At the wrist of a tomato-picking arm a bent metal bracket turns on top of a servo. It needs a cover that also carries the camera which watches the hand.

In mm from the wrist's upright axis and the servo's top:

- Bracket: 28 wide; its top leg lies at heights 2 to 6, with screw heads 2 high on it. Its front face is at 36 ahead and has M2.5 threads at ±9.5 sideways, 21.5 down.
- The servo stays still below the top leg while bracket and cover turn 100 degrees each way.
- Camera: 28 wide, 10 high, 6 deep, with M2 threads in its face at ±11.5. Its lenses need an 18 x 6 opening. It must look at fruit held 190 ahead and 68 down, and its lead comes from behind, through a 10 mm hole in the bracket's front, 14 down.
- Leaves and stalks brush over it.
- Five a year; it should be easy to replace.

A camera pocket at an odd angle inside a rounded shell suits filament printing. PETG takes the damp, and the part is printed on its top so that the front apron stands free. That top is left plain: a field sunk into it, 44 x 29 mm and 0.3 mm deep, would hang over the plate with nothing under it, sag and come out rough, and no need asks for one.

- The camera sits 10 mm below the servo's top, about 38 mm ahead. The fruit is then 58 mm lower and 152 mm further on: atan(58 / 152) = 21 degrees. The pocket is tilted by that.
- A hood with a 2.5 mm front wall holds the camera. Two M2 screws draw its face against the wall, behind an 18 x 6 mm window.
- Over the top leg the ceiling lies 9 mm above the servo's top, 1 mm clear of the screw heads. The rim ends 1 mm above the servo, so the cover turns freely.
- The apron reaches 32 mm down in front, and two M2.5 screws with sunk heads hold it to the bracket.
- Rounded top edges let leaves slide off.

The model, in FreeCAD:

```python
"""Wrist cap."""

import math
import FreeCAD as App
import Part
from FreeCAD import Vector

CLEAR = {2: 2.3, 2.5: 2.8, 3: 3.4, 4: 4.5, 5: 5.5, 6: 6.6, 8: 9}
COUNTERBORE = {2.5: 5.2, 3: 6, 5: 10, 6: 12}
HORN_H = 2
WRIST_T = 4
WRIST_WEB = 32
WRIST_W = 28
WRIST_FACE = WRIST_WEB + WRIST_T
CAP_X, CAP_W, CAP_Z, CAP_APRON, CAP_SCREWS = (-19, 44.5), 40, (1, 15), -32, [(y, -21.5) for y in (-9.5, 9.5)]
CAMERA, CAMERA_Z, CAMERA_TILT = (6, 28, 10), -10, 21  # it looks at the held fruit
CAMERA_SCREW_Y, CAMERA_WINDOW, HOOD_T = (-11.5, 11.5), (18, 6), 2.5  # two screws draw its face against the cap's hood
HEAD_SINK = 3  # for the heads of the cap's screws
X = Vector(1, 0, 0)


def drill(d, depth, point):
    """A hole that goes back along x from the point."""
    return Part.makeCylinder(d / 2, depth, point, -X)


def box(x, y, z):
    """A box between the (low, high) limits on each axis."""
    return Part.makeBox(x[1] - x[0], y[1] - y[0], z[1] - z[0], Vector(x[0], y[0], z[0]))


def edges_at(shape, x, z):
    """The edges whose middle is at this x and z."""
    return [e for e in shape.Edges if abs(e.CenterOfMass.x - x) < 0.01 and abs(e.CenterOfMass.z - z) < 0.01]


HAND_CAMERA = App.Placement(
    Vector(WRIST_FACE + 0.5 + CAMERA[2] / 2 * math.sin(math.radians(CAMERA_TILT)), 0, CAMERA_Z),
    App.Rotation(Vector(0, 1, 0), CAMERA_TILT),
)

(back, front), (low, top), half, face = CAP_X, CAP_Z, CAP_W / 2, WRIST_FACE
cap = box((back, front), (-half, half), (CAP_APRON, top))
middle = (CAP_APRON + top) / 2
cap = cap.makeFillet(10, edges_at(cap, back, middle))
cap = cap.makeFillet(4, edges_at(cap, front, middle))
cap = cap.makeFillet(3.5, [e for e in cap.Edges if e.CenterOfMass.z > top - 0.01])

under = box((back - 1, WRIST_WEB - 2), (-CAP_W, CAP_W), (CAP_APRON - 1, low))
under = under.makeFillet(3, edges_at(under, WRIST_WEB - 2, low))
cap = cap.cut(under)

# the camera's hood
width, height = CAMERA[1] + 4, CAMERA[2] + 4
hood = box((0, CAMERA[0] + HOOD_T), (-width / 2, width / 2), (-height / 2, height / 2))
cap = cap.fuse(hood.transformed(HAND_CAMERA.toMatrix())).removeSplitter()

room = WRIST_W / 2 + 0.3
ceiling = HORN_H + WRIST_T + 3
pocket = box((-room - 1, face), (-room, room), (CAP_APRON, ceiling))
pocket = pocket.makeFillet(7, edges_at(pocket, -room - 1, (CAP_APRON + ceiling) / 2))
cap = cap.cut(pocket)

width, height = CAMERA[1] + 0.4, CAMERA[2] + 0.4
camera = [
    box((-CAMERA[0], CAMERA[0]), (-width / 2, width / 2), (-height / 2, height / 2)),
    box(
        (-2 * CAMERA[0], 2 * CAMERA[0]),
        (-CAMERA_WINDOW[0] / 2, CAMERA_WINDOW[0] / 2),
        (-CAMERA_WINDOW[1] / 2, CAMERA_WINDOW[1] / 2),
    ),
]
for y in CAMERA_SCREW_Y:
    camera.append(drill(CLEAR[2] + 0.1, HOOD_T, Vector(CAMERA[0] + HOOD_T, y, 0)))
for tool in camera:
    cap = cap.cut(tool.transformed(HAND_CAMERA.toMatrix()))

for y, z in CAP_SCREWS:
    cap = cap.cut(drill(COUNTERBORE[2.5], HEAD_SINK, Vector(front, y, z)))
    cap = cap.cut(drill(CLEAR[2.5] + 0.1, front - face, Vector(front, y, z)))

result = cap.removeSplitter()
Part.show(result)
```
